Hold a battery pack on the back of a worn lifting frame so that a second person can change it with one hand and no tools. The pack is 72 mm wide, 118 high and 24 thick, weighs 330 g, and has its lead's socket in the top edge, 20 mm from the middle. Behind it is a 2 mm plate with four 4.5 mm holes on a rectangle 48 wide and 108 high, centred on the pack. The wearer walks, stoops and squats. Sixty a year are wanted, and there are no moulds.

A pocket holds the pack's lower 71 mm with 0.3 mm of play at each side. The upper 47 mm stay bare, for fingers and the lead. Printing in PA12 powder makes the pocket's 2 mm roof without supports.

A latch in the floor keeps the pack down. It is a tongue 14 mm wide, 3.5 thick and 37 long, with a 2 mm hook over the pack's top edge. With E near 1,700 MPa it bends at about 5 N/mm, so the hook clears with 10 N, or some 7 at the thumb tab beyond it. The strain is about 0.8 %. There is 3.5 mm of room behind the tongue for that movement.

The screw heads lie in two channels in the 7 mm floor, below the sliding pack. Slots in the roof let a driver reach the lower pair.

The model, in CadQuery:

```python
"""Battery cradle."""

import cadquery as cq

UP = (True, True, False)
CLEAR = {3: 3.4, 4: 4.5, 5: 5.5, 6: 6.6}
PACK_SCREWS = [(x, y) for x in (-24, 24) for y in (-54, 54)]
CASE_WALL = 2
LATCH_W, LATCH_T, LATCH_ROOT, LATCH_HOOK, LATCH_TAB = 14, 3.5, 22, 2, 12  # 5 N/mm at the hook; a thumb frees it with 7 N
BATTERY = (72, 118, 24)

CRADLE_FLOOR = 7

wide, high, deep = BATTERY
top = CRADLE_FLOOR + deep + 0.3

# the pack slides in from above and clicks under a latch, whose tab a thumb presses
part = (
    cq.Workplane("XY")
    .box(wide + 5, high + 10, top + 2, centered=UP)
    .edges("|Z")
    .fillet(2)
    .translate((0, 1, 0))
)
part = part.cut(
    cq.Workplane("XY", origin=(0, 10, CRADLE_FLOOR)).box(wide + 0.6, high + 20, deep + 0.3, centered=UP)
)

# the screw heads lie between the rails
part = part.cut(
    cq.Workplane("XY", origin=(0, 9, CASE_WALL))
    .pushPoints([(-20, 0), (20, 0)])
    .box(40 - LATCH_W, high + 22, CRADLE_FLOOR, centered=UP)
)

# the driver's way to the lower screws
part = part.cut(
    cq.Workplane("XY", origin=(0, -(high / 2 + 12) / 2, top - 1))
    .pushPoints([(-20, 0), (20, 0)])
    .box(22, high / 2 - 12, 4, centered=UP)
)

upward = (True, False, False)
# above the pocket, fingers grip the pack
part = part.cut(
    cq.Workplane("XY", origin=(0, 12, CRADLE_FLOOR)).box(wide + 8, high, top, centered=upward)
)
part = part.cut(
    cq.Workplane("XY", origin=(0, LATCH_ROOT, 0)).box(LATCH_W + 2, high, top, centered=upward)
)

hook = high / 2 + 0.3
latch = (
    (LATCH_ROOT, -LATCH_T),
    (hook, -LATCH_T),
    (hook + LATCH_TAB, -2),
    (hook + LATCH_TAB, 0),
    (hook + 6, 0),
    (hook + 1, LATCH_HOOK),
    (hook, LATCH_HOOK),
    (hook, 0),
    (LATCH_ROOT, 0),
)
part = part.union(
    cq.Workplane("YZ")
    .polyline([(y, CRADLE_FLOOR + z) for y, z in latch])
    .close()
    .extrude(LATCH_W / 2, both=True)
)

part = part.cut(
    cq.Workplane("XY").pushPoints(PACK_SCREWS).circle(CLEAR[4] / 2).extrude(3, both=True)
)

result = part
```
